A robot's shoulder has a service opening in its sloping back. Its lid also carries the encoder board and the backup cell, so that both come out with it when the cell is changed.

Measured from the centre, the seat is 91 × 77 mm with 5.5 mm corners, and has M3 threads at x = ±40, y = 0 and ±32. The opening is 66 × 58 mm. Around it lies a foam gasket, 2 mm thick in a recess 1.4 mm deep, which the lid must press down until it meets metal.

The board is 64 × 36 mm with four 3.2 mm holes on 56 × 28 mm, and needs a few millimetres of air beneath it. The cell is 14.5 mm in diameter and 50.5 mm long, held in a self-adhesive clip. Together they weigh well under 100 g. The outside is painted and wiped down. Plan for 500 a year.

Flat sheet is enough here: 2 mm aluminium 5052-H32, laser-cut, tumbled and painted. The lid bears on metal round its edge, so the gasket is always squeezed from 2 to 1.4 mm, or 30%, however hard the screws are driven.

The outline is 90 × 76 mm with 5 mm corners, which leaves 0.5 mm to the seat all round. Six 3.4 mm holes match the threads.

Board and cell must pass the opening side by side. I set the board 9 mm below the centre, so it ends at y = 9 and the cell fits above it at y = 19. The board's 64 mm goes through the 66 mm width with 1 mm on either side. Four 4.2 mm holes take press-in standoffs, which give the board its air gap. The cell's clip is glued on and needs no hole.

The model, in FreeCAD:

```python
"""Shoulder lid."""

import FreeCAD as App
import Part
from FreeCAD import Vector

CLEAR = {3: 3.4, 4: 4.5, 5: 5.5, 6: 6.6, 8: 9, 10: 11, 12: 13.5}
LID = (90, 76, 2)
LID_SPOTS = [(a * (LID[0] / 2 - 5), b * (LID[1] / 2 - 6)) for a in (1, -1) for b in (1, 0, -1)]
BOARD_AT = -9
BOARD_SCREWS = (56, 28)
STANDOFF = (4.2, 8)
BOARD_SPOTS = [(a * BOARD_SCREWS[0] / 2, b * BOARD_SCREWS[1] / 2) for a in (1, -1) for b in (1, -1)]


def rounded_rectangle(length, width, radius):
    x, y = length / 2, width / 2
    u, v = x - radius, y - radius
    up = Vector(0, 0, 1)
    return Part.Face(Part.Wire([
        Part.makeLine(Vector(x, -v, 0), Vector(x, v, 0)),
        Part.makeCircle(radius, Vector(u, v, 0), up, 0, 90),
        Part.makeLine(Vector(u, y, 0), Vector(-u, y, 0)),
        Part.makeCircle(radius, Vector(-u, v, 0), up, 90, 180),
        Part.makeLine(Vector(-x, v, 0), Vector(-x, -v, 0)),
        Part.makeCircle(radius, Vector(-u, -v, 0), up, 180, 270),
        Part.makeLine(Vector(-u, -y, 0), Vector(u, -y, 0)),
        Part.makeCircle(radius, Vector(u, -v, 0), up, 270, 360),
    ]))


def pierced(outline, thickness, *holes):
    """A flat blank with round holes, each group given as (diameter, places)."""
    part = outline.extrude(Vector(0, 0, thickness))
    for d, spots in holes:
        part = part.cut([Part.makeCylinder(d / 2, thickness + 2, Vector(x, y, -1)) for x, y in spots])
    return part


STANDOFF_SPOTS = [(x, y + BOARD_AT) for x, y in BOARD_SPOTS]

result = pierced(rounded_rectangle(*LID[:2], 5), LID[2], (CLEAR[3], LID_SPOTS), (STANDOFF[0], STANDOFF_SPOTS))
Part.show(result)
```
